This part closes the drive end of a small servo motor and carries it on the machine. Datum: flange face, z rearward.

- Machine: 55 mm square face; four M5 cap screws on a 63 mm circle, 8.5 mm heads turning behind it; spigot 40 j6, 2.5 mm forward.
- Shaft seal: 26 × 5 mm, from z 0.5.
- Bearing: 28 mm outside, z 9 to 17, free to slide; a spring ring fills z 7.5 to 9.
- Stator: seats at z 26.5 and is centred by its 51 H7 bore, 2 mm deep. Its winding, 47.2 mm across and tapering to 47.0 at its front end, reaches forward to z 19.7.
- Four M3 tie screws from the stator at (24, -15), (15, 24), (-24, 15), (-15, -24), tips at z 14.5; a 2 mm dowel at (24, 15), 5 mm deep.
- An M5 port to the inside, for leak tests.
- Loads: 212 N across the bearing, 2.65 Nm.
- 105 °C, splashes. 20,000 a year.

One piece must align seal, bearing, spigot and stator, and 20,000 a year pays for a die. It is die-cast in A380, then turned on both sides.

The flange is 10 mm thick. Behind it the neck's flats narrow to 36 mm, which leaves 4.4 mm from each mounting hole's axis to the neck, against a head radius of 4.25.

The bearing seat is bored to H7, so the outer ring can slide under its spring. A 212 N load over 28 × 8 mm is only 0.95 MPa, so the hub needs no mass. Four curved pockets surround it, leaving about 2.8 mm round the bearing, a web of at least 4 mm in front and four ribs. Even walls also help the casting to come out dense.

The winding's chamber is 48 mm across at its mouth and narrows with its draft; it clears the winding by at least 0.2 mm a side. The stator spigot is 1.8 mm high, so the shield seats on its face and not at the bottom of the bore. The test port breaks into one of the pockets.

The model, in CadQuery:

```python
"""Front shield."""

import math
import cadquery as cq

FLANGE_T = 10
STACK_Z = 26.5
FRAME = 55
NECK_LEDGE = 18  # half the width of a flat
CHANNEL_R = 4
EDGE_R = 1.5
SEAM = 0.6  # bevel at each joint
DRAFT = 1
CORE_DRAFT = 2
STOCK = 0.4  # machining stock
LEAD_IN = 0.4
FLANGE_R, FLANGE_BEVEL, FLANGE_ROUND = 3, 0.5, 0.8
SPIGOT_D, SPIGOT_H = 40, 2.5
RECESS_D = 30
MOUNT_PCD, MOUNT_D = 63, 5.8
PORT_X, PORT_Z, PORT_SINK, PORT_DEPTH = 13, 8.3, 6.2, 7.5  # leak-test port
PITCH = {2: 0.4, 2.5: 0.45, 3: 0.5, 5: 0.8}
DRILL_POINT = 140
SCREW_OUT, SCREW_ASIDE = 24, 15
TIE_AT = [(SCREW_OUT, -SCREW_ASIDE), (SCREW_ASIDE, SCREW_OUT), (-SCREW_OUT, SCREW_ASIDE), (-SCREW_ASIDE, -SCREW_OUT)]
TIE_TAP = 13
DOWEL_AT = (SCREW_OUT, SCREW_ASIDE)
DOWEL_D = 2
DOWEL_DEPTH = 5
REGISTER_D, REGISTER_H, REGISTER_PLAY, REGISTER_LEAD = 51, 1.8, 0.02, 0.3  # shields in the stack
CHAMBER_D = 48  # room for the winding heads
SEAL_D, SEAL_W, SEAL_Z = 26, 5, 0.5
LIP_D = 22
FRONT_BEARING, FRONT_BEARING_Z = (12, 28, 8), 9  # 6001
BEARING_PLAY = 0.02
SPRING_ROOM = 1.5
FRONT_HUB_Z, FRONT_WEB = 18.5, 4
POCKET_W = 6
FRONT_POCKETS = 19.8, [(rib + 12.5, rib + 77.5) for rib in range(0, 360, 90)]  # radius and angles


def square_pattern(side):
    return [(i * side / 2, k * side / 2) for i, k in ((1, 1), (-1, 1), (-1, -1), (1, -1))]


def slope(height, angle):
    return height * math.tan(math.radians(angle))


def drill_point(d, angle=DRILL_POINT):
    return slope(d / 2, 90 - angle / 2)


def core_depth(size, depth):
    """Depth of the core hole's full diameter under a blind thread."""
    return depth + 1.6 * PITCH[size]


def turned(points):
    """An outline of (radius, z) revolved about Z."""
    return cq.Workplane("XZ").polyline(points).close().revolve(360, (0, 0, 0), (0, 1, 0))


def outline(corners, z=0.0):
    """A square-cornered polygon of (x, y, corner radius), anticlockwise."""
    arcs = []
    for i, (x, y, radius) in enumerate(corners):
        corner = cq.Vector(x, y, 0)
        arc = []
        for k in (i - 1, (i + 1) % len(corners)):
            side = cq.Vector(corners[k][0], corners[k][1], 0) - corner
            point = corner + side.normalized() * radius
            arc.append((point.x, point.y))
        arcs.append(arc)
    path = cq.Workplane("XY", origin=(0, 0, z)).moveTo(*arcs[0][1])
    for before, after in arcs[1:] + arcs[:1]:
        path = path.lineTo(*before).tangentArcPoint(after, relative=False)
    return path.close().val()


def body_corners(inset=0.0):
    """The square with its four corner channels, three corners a quadrant."""
    half, ledge, edge = FRAME / 2 - inset, NECK_LEDGE - inset, EDGE_R - inset
    corners, quadrant = [], [(half, ledge, edge), (ledge, ledge, CHANNEL_R + inset), (ledge, half, edge)]
    for _ in range(4):
        corners += quadrant
        quadrant = [(-y, x, radius) for x, y, radius in quadrant]
    return corners


def flange_corners(inset=0.0):
    return [(x, y, FLANGE_R - inset) for x, y in square_pattern(FRAME - 2 * inset)]


def drafted(corners, height, angle):
    """An outline raised from z = 0, with its sides leaning in."""
    wires = [outline(corners()), outline(corners(slope(height, angle)), height)]
    return cq.Workplane(obj=cq.Solid.makeLoft(wires, True))


def arc_slot(z, radius, start, end, width):
    """A slot along an arc about Z."""

    def polar(r, angle):
        return r * math.cos(math.radians(angle)), r * math.sin(math.radians(angle))

    inner, outer, middle = radius - width / 2, radius + width / 2, (start + end) / 2
    return (
        cq.Workplane("XY", origin=(0, 0, z))
        .moveTo(*polar(outer, start))
        .threePointArc(polar(outer, middle), polar(outer, end))
        .tangentArcPoint(polar(inner, end), relative=False)
        .threePointArc(polar(inner, middle), polar(inner, start))
        .tangentArcPoint(polar(outer, start), relative=False)
        .close()
        .val()
    )


def hub_pocket(radius, start, end):
    """A curved pocket beside the bearing hub: drafted, and rounded at its tip."""
    tip_w = POCKET_W - 2 * slope(FRONT_HUB_Z - FRONT_WEB, CORE_DRAFT)
    wires = [arc_slot(FRONT_WEB, radius, start, end, tip_w), arc_slot(FRONT_HUB_Z, radius, start, end, POCKET_W)]
    return cq.Workplane(obj=cq.Solid.makeLoft(wires, True)).faces("<Z").edges().fillet(0.8)


def blind_hole(d, depth, angle=DRILL_POINT):
    """A drilled hole from z = 0 downward."""
    return turned([(0, 0), (d / 2, 0), (d / 2, -depth), (0, -depth - drill_point(d, angle))])


def tapped_hole(size, depth):
    """A blind thread with its core hole, from z = 0 downward."""
    core, bottom = size - PITCH[size], core_depth(size, depth)
    return turned([(0, 0), (size / 2, 0), (size / 2, -depth), (core / 2, -depth),
                   (core / 2, -bottom), (0, -bottom - drill_point(core))])


# Flange and neck
flange = drafted(flange_corners, FLANGE_T, DRAFT).faces(">Z").edges().fillet(FLANGE_ROUND)
neck = drafted(body_corners, STACK_Z, DRAFT).faces(">Z").edges().chamfer(SEAM)
shield = flange.union(neck).faces("<Z").edges().chamfer(FLANGE_BEVEL)

# Spigots at both ends
spigot = cq.Workplane("XY").circle(SPIGOT_D / 2).extrude(-SPIGOT_H).faces("<Z").edges().chamfer(LEAD_IN)
register = (
    cq.Workplane("XY", origin=(0, 0, STACK_Z))
    .circle((REGISTER_D - REGISTER_PLAY) / 2)
    .extrude(REGISTER_H)
    .faces(">Z").edges().chamfer(REGISTER_LEAD)
)
shield = shield.union(spigot).union(register)

# Winding chamber and bores
mouth = STACK_Z + REGISTER_H + STOCK
chamber = cq.Solid.makeCone(CHAMBER_D / 2 - 0.3, CHAMBER_D / 2, mouth - FRONT_HUB_Z, cq.Vector(0, 0, FRONT_HUB_Z))
shield = shield.cut(cq.Workplane(obj=chamber).faces("<Z").edges().fillet(0.8))

recess, seal, lip, seat = RECESS_D / 2, SEAL_D / 2, LIP_D / 2, (FRONT_BEARING[1] + BEARING_PLAY) / 2
shield = shield.cut(turned([
    (0, -SPIGOT_H), (recess + LEAD_IN, -SPIGOT_H), (recess, LEAD_IN - SPIGOT_H), (recess, 0),
    (seal + LEAD_IN, 0), (seal, LEAD_IN), (seal, SEAL_Z + SEAL_W), (lip, SEAL_Z + SEAL_W),
    (lip, FRONT_BEARING_Z - SPRING_ROOM), (seat, FRONT_BEARING_Z - SPRING_ROOM),
    (seat, FRONT_HUB_Z - LEAD_IN), (seat + LEAD_IN, FRONT_HUB_Z), (0, FRONT_HUB_Z),
]))

pocket_r, pocket_arcs = FRONT_POCKETS
for start, end in pocket_arcs:
    shield = shield.cut(hub_pocket(pocket_r, start, end))

# Screw and dowel holes
mounts = cq.Workplane("XY").polarArray(MOUNT_PCD / 2, 45, 360, 4).circle(MOUNT_D / 2).extrude(FLANGE_T)
shield = shield.cut(mounts)
for x, y in TIE_AT:
    shield = shield.cut(tapped_hole(3, TIE_TAP).translate((x, y, STACK_Z)))
shield = shield.cut(blind_hole(DOWEL_D, DOWEL_DEPTH + 1).translate((*DOWEL_AT, STACK_Z)))

# Leak-test port, with a 90 degree countersink
sink = turned([(0, 0), (PORT_SINK / 2, 0), (0, -PORT_SINK / 2)])
for tool in (tapped_hole(5, PORT_DEPTH), sink):
    shield = shield.cut(tool.rotate((0, 0, 0), (1, 0, 0), 90).translate((PORT_X, -FRAME / 2, PORT_Z)))

result = shield
```
